Blades of a shot blasting wheel are changed through a round opening in the housing roof, and this cover closes it; 60 are made a year. Heights are from the roof's upper face, distances from the wheel's axis. The roof is 10 mm thick with a 204 mm bore, and has four M8 threads on a 222 mm circle at 45°. Its rear edge is 120 mm from the axis. The blades' tops turn 15 mm below the datum. A fixed cage, 94 mm across, hangs through the middle; its 124 mm flange rests on the cover, 6 mm up, and it must be free to turn when its aim is set. Two clamps hold that flange, each with an M8 screw 74 mm to either side, which reaches 11 mm below the flange's seat.

The cover has to centre the cage, close the roof without a step, and come off with a spanner. All its working faces are round, so it is turned from a sawn disc of C45.

A spigot 203.2 mm across fills the full 10 mm of the bore. Its underside is level with the ceiling and clears the blades by 5 mm. The flange is 6 mm thick and 238 mm across: wide enough for four 9 mm screw holes, and still 1 mm inside the roof's rear edge.

The 94.6 mm bore leaves 0.3 mm round the cage, so the cage turns by hand but stays on the axis. Two M8 holes for the clamps are tapped through the full 16 mm. Their screws hold in 11 mm of thread, and the tips stay 5 mm back from the shot. The steel is not hardened; once the cage is out, a worn cover is replaced by undoing four screws.

CAD program (build123d, mm):

```python
"""Wheel cover. z runs up the wheel's axis; the roof's upper face, from which the brief takes heights, lies at z = -10."""

from math import cos, radians, sin
from build123d import *

SIDES = (1, -1)
PLATE = 10
HEAVY = 12
CLEAR = {4: 4.5, 5: 5.5, 6: 6.6, 8: 9, 10: 11, 12: 13.5, 20: 21}  # clearance holes, ISO 273


def step(point, length, angle):
    """The point that lies so far from another, at that angle."""
    return point[0] + length * cos(radians(angle)), point[1] + length * sin(radians(angle))


def ring(pcd, count, start=45):
    return [step((0, 0), pcd / 2, start + 360 * k / count) for k in range(count)]


FLOOR_W = -100
ROOF_W = -10
ROOM_W = (FLOOR_W + HEAVY, ROOF_W - PLATE)
ROOF_BORE = 204
COVER_HOLES = ring(222, 4)
RUNNING_GAP = 3
IMPELLER_BASE = 52
CAGE_D = (94, 80, IMPELLER_BASE + 2 * RUNNING_GAP)
COVER_D, COVER_TOP = 238, ROOF_W + 6
CLAMP_X = 74
COVER_SECTION = [(CAGE_D[0] + 0.6, ROOM_W[1]), (ROOF_BORE - 0.8, ROOM_W[1]), (ROOF_BORE - 0.8, ROOF_W), (COVER_D, ROOF_W), (COVER_D, COVER_TOP), (CAGE_D[0] + 0.6, COVER_TOP)]
LEAD_IN = 0.6  # on every outside corner of a turned piece


def broken(section, edge=LEAD_IN):
    """A half section as (radius, level), with a chamfer at each outside corner."""
    points, out = [Vector(d / 2, z) for d, z in section], []
    for before, here, after in zip(points[-1:] + points, points, points[1:] + points[:1]):
        a, b = (here - before).normalized(), (after - here).normalized()
        out += [here - a * edge, here + b * edge] if here.X > 0 and a.cross(b).Z > 0.99 else [here]
    return [(p.X, p.Y) for p in out]


def turn(points):
    """Feature: revolves a half section about z."""
    with BuildSketch(Plane.XZ) as half:
        Polygon(*points, align=None)
    revolve(half.sketch, Axis.Z)


with BuildPart() as part:
    turn(broken(COVER_SECTION))
    with BuildSketch(Plane.XY.offset(COVER_TOP)):
        with Locations(*COVER_HOLES):
            Circle(CLEAR[8] / 2)
        with Locations(*[(CLAMP_X * i, 0) for i in SIDES]):
            Circle(8 / 2)
    extrude(amount=ROOM_W[1] - COVER_TOP, mode=Mode.SUBTRACT)

result = part.part
```
